A thruster's motor drives its gearbox's sun wheel through this shaft. Datum: the front bearing's motor-side face, z toward the tail.

- Sun wheel: hexagon hole, 12 across flats, from z -21 to -8, bonded on with retaining compound.
- Front bearing 15 × 24 × 5, from z -5 to 0.
- Magnet rotor: bore 14, 64 long, from z 3 to 67, bonded on.
- Tail bearing 10 × 22 × 6, from z 75 to 81. A spring behind it presses toward the front with 40 N.
- Inner rings are to sit tight.
- 2.7 N m at 6,900 rpm, 4 N m peak.
- Runs in oil, which sea water may reach if a seal fails.
- 80 a year.

Everything sits in one line, so the shaft is turned from bar with its seats cut true to each other. 316 survives sea water in the oil.

A shoulder 17.4 across and 3 mm long separates front bearing and rotor and locates both. The bearing comes on over the hexagon, and the rotor over the smaller tail journal. The rotor's seat is 13.96, which leaves 0.04 mm for the adhesive. At 4 N m the bond sees about 0.2 MPa. A step down to the 10 mm journal stops the tail bearing, so the spring's 40 N passes through the shaft and loads both bearings.

The front end is milled to a hexagon of 11.86 across flats, 13 long, which slides into the sun wheel with 0.14 mm of play for the retaining compound to fill. Taken as an 11.5 mm round, it sees 13 MPa of shear at peak torque.

CAD program (build123d, mm):

```python
"""Motor shaft. z runs toward the tail; the brief's datum, the front bearing's motor-side face, is at z = 163 here."""

from math import acos, cos, pi, radians, sin, tan
from build123d import *

TAIL_BEARING = 238
FRONT_BEARING = (158, 163)
REDUCER = (125, 155)
DRIVE_HEX, DRIVE_HEX_L, HEX_PLAY = 12, 13, 0.14  # the sun wheel's hexagon across flats, the length of the shaft's, and the play between them
ROTOR = (166, 230)
ROTOR_BORE = 14
K6 = 0.003  # on the radius of a journal that turns with its inner ring
Z = Vector(0, 0, 1)


def polar(r, angle, z=0):
    return Vector(r * cos(radians(angle)), r * sin(radians(angle)), z)


def outline(points):
    """A face from its corners; a third number rounds that corner."""
    corners, ends, edges = [Vector(p[0], p[1]) for p in points], [], []
    for k, p in enumerate(points):
        here = corners[k]
        back, on = (corners[k - 1] - here).normalized(), (corners[(k + 1) % len(points)] - here).normalized()
        if len(p) > 2:
            half = acos(back.dot(on)) / 2
            run, crown = p[2] / tan(half), p[2] / sin(half) - p[2]
            ends.append((here + back * run, here + on * run, here + (back + on).normalized() * crown))
        else:
            ends.append((here, here, None))
    for k, (start, end, crown) in enumerate(ends):
        edges.append(Edge.make_line(ends[k - 1][1], start))
        if crown is not None:
            edges.append(Edge.make_three_point_arc(start, crown, end))
    face = Face(Wire(edges))
    return face if face.normal_at().Z > 0 else -face


def turn(profile):
    """Revolves a half section of (radius, z) about z."""
    revolve(Plane.XZ * outline(profile), Axis.Z)


def hex_face(flats):
    return outline([tuple(polar(flats / 2 / cos(pi / 6), 60 * k))[:2] for k in range(6)])


def hex_end(flats, z0, z1, play=HEX_PLAY):
    """Six flats milled on a shaft, to slide into a hexagon of this size."""
    extrude(Plane.XY.offset(z0) * Face(Wire.make_circle(flats), [hex_face(flats - play).outer_wire()]), z1 - z0, dir=Z, mode=Mode.SUBTRACT)


MOTOR_HEX = (REDUCER[1] + 0.5 - DRIVE_HEX_L, REDUCER[1] + 0.5)
MOTOR_SPINDLE = [(0, MOTOR_HEX[0]), (5.75, MOTOR_HEX[0]), (7.2, MOTOR_HEX[0] + 1.5), (7.2, FRONT_BEARING[0] - 1.5), (7.5 + K6, FRONT_BEARING[0] - 0.5),
                 (7.5 + K6, FRONT_BEARING[1]), (8.7, FRONT_BEARING[1]), (8.7, ROTOR[0]), (ROTOR_BORE / 2 - 0.02, ROTOR[0]), (ROTOR_BORE / 2 - 0.02, TAIL_BEARING - 0.6),
                 (6.4, TAIL_BEARING), (5 + K6, TAIL_BEARING), (5 + K6, TAIL_BEARING + 6.5), (4.5, TAIL_BEARING + 7), (0, TAIL_BEARING + 7)]

with BuildPart() as part:
    turn(MOTOR_SPINDLE)
    hex_end(DRIVE_HEX, *MOTOR_HEX)

result = part.part
```
